When the owner turns a knob by up to 300°, this part must raise or lower a mower's blade unit by 30 mm and hold it there. Heights count from the top rim of a fixed drum of 47.9 mm radius, on which the part turns: the blade unit's acetal cup rises inside it with a right-hand six-start thread of 36 mm lead, 42 mm root and 44.2 mm crest radius, its rim moving from 17 to 47 mm. Above, a lid collar begins at 50.3 mm with a 16.4 mm hole and a 16 × 2 mm O-ring, and the knob has a 10.1 mm hexagon socket, seats at 66 mm and is held by a 3.9 mm thread-forming screw. It carries 15 N downward, or 108 N upward if the mower grounds on its cutter, in damp air; 20,000 a year.

The part is a nut, a bell over the cup and a stem in one moulding of PA6-GF30, which is stiff and runs well on acetal. Its lower edge turns on the drum's rim, and a 4 mm skirt centres it there. The roof, at 47 mm, stops the cup at the highest cut. The top lies 0.3 mm under the lid's collar, which takes any upward push.

A full internal thread would have to be unscrewed from its mould. Three ridges, each over 60°, are enough: together they span half a turn, about 140 mm, of which about 100 mm bears, since the cup's thread fades out in two flats. They sit just above the drum, because at the lowest cut the cup's rim is only 17 mm up. Three openings between the posts let the mould reach down to them.

The 16 mm stem runs in the O-ring, whose drag also helps to hold the setting. A 10 mm hexagon with a 3.1 mm pilot hole carries the knob.

The part in CadQuery (millimetres):

```python
"""Height sleeve, on its own axis. z counts from the ground: the drum's top rim, the brief's zero, lies at z = 160."""

import math
import cadquery as cq

FINE_DRAFT = 0.6  # bosses, ribs and deep walls
PILOT_D = 3.1
CUT_HIGH = 60
CUP_R = 42
CUP_H = 126
CUP_Z = 21
THREAD_LEAD = 36
THREAD_DEPTH = 2.2
DRUM_TOP = 160
DRUM_R = 47.9
NUT_Z = 168.5
CONSOLE_Z = 216
STEM_D = 16
STEM_HEX = 10
STEM_TOP = 226


def slope(degrees):
    return math.tan(math.radians(degrees))


def polar(r, degrees):
    return r * math.cos(math.radians(degrees)), r * math.sin(math.radians(degrees))


def cone(x, y, z0, z1, d, draft=FINE_DRAFT):
    """A boss or hole of diameter d at z0, widening toward z1 (narrowing, if the draft is negative)."""
    height = abs(z1 - z0)
    return cq.Workplane(obj=cq.Solid.makeCone(
        d / 2, d / 2 + height * slope(draft), height, cq.Vector(x, y, z0), cq.Vector(0, 0, z1 - z0)))


SLEEVE_ROOF = CUT_HIGH + CUP_Z + CUP_H  # the cup's rim meets it at the highest cut


def helical(profile, start, sweep_angle):
    """A (radius, z) profile at the angle `start`, swept up the height thread's right-hand helix."""
    path = cq.Wire.makeHelix(THREAD_LEAD, THREAD_LEAD * sweep_angle / 360, CUP_R)
    return cq.Workplane("XZ").polyline(profile).close().sweep(path, isFrenet=True).rotate((0, 0, 0), (0, 0, 1), start)


NUT_ARC, NUT_CREST_R, SLEEVE_R = 60, CUP_R + 0.3, 47.3
SLEEVE_RING_TOP = NUT_Z + THREAD_LEAD * NUT_ARC / 360 + 2.5


def sleeve_opening():
    """One of the three openings between the sleeve's posts, through which the mould reaches a ridge."""
    points = [polar(20, 0), polar(62, -41), (66, 0), polar(62, 41)]
    outline = cq.Sketch().polygon(points + points[:1]).vertices("<X").fillet(6)
    return (
        cq.Workplane("XY", origin=(0, 0, SLEEVE_RING_TOP))
        .placeSketch(outline)
        .extrude(SLEEVE_ROOF + 6 - SLEEVE_RING_TOP, taper=-FINE_DRAFT)
    )


bore, roof = CUP_R + THREAD_DEPTH + 0.35, SLEEVE_ROOF + 3
root = bore + 0.8
ridge = helical([(root, NUT_Z - 2.4), (NUT_CREST_R, NUT_Z - 0.92), (NUT_CREST_R, NUT_Z + 0.92), (root, NUT_Z + 2.4)], -NUT_ARC / 2, NUT_ARC)
opening = sleeve_opening()

sleeve = (
    cq.Workplane("XZ")
    .polyline([
        (0, SLEEVE_ROOF + 6), (4.4, SLEEVE_ROOF + 6), (4.6, SLEEVE_ROOF), (bore, SLEEVE_ROOF), (bore + 0.45, DRUM_TOP), (DRUM_R + 0.25, DRUM_TOP),
        (DRUM_R + 0.35, DRUM_TOP - 4), (DRUM_R + 2.6, DRUM_TOP - 4), (DRUM_R + 2.4, DRUM_TOP + 3), (SLEEVE_R + 0.55, DRUM_TOP + 3), (SLEEVE_R, roof),
        (STEM_D / 2, roof), (STEM_D / 2, CONSOLE_Z + 0.3), (STEM_D / 2 - 0.5, CONSOLE_Z + 0.8), (0, CONSOLE_Z + 0.8),
    ])
    .close()
    .revolve(360, (0, 0, 0), (0, 1, 0))
)
for angle in (0, 120, 240):
    sleeve = sleeve.cut(opening.rotate((0, 0, 0), (0, 0, 1), angle))
for angle in (0, 120, 240):
    sleeve = sleeve.union(ridge.rotate((0, 0, 0), (0, 0, 1), angle))

stem_hex = (
    cq.Workplane("XY", origin=(0, 0, CONSOLE_Z))
    .polygon(6, 2 * STEM_HEX / math.sqrt(3))
    .extrude(STEM_TOP - CONSOLE_Z, taper=FINE_DRAFT)
)
sleeve = sleeve.union(stem_hex).cut(cone(0, 0, STEM_TOP, SLEEVE_ROOF + 8, PILOT_D, -FINE_DRAFT))

result = sleeve
```
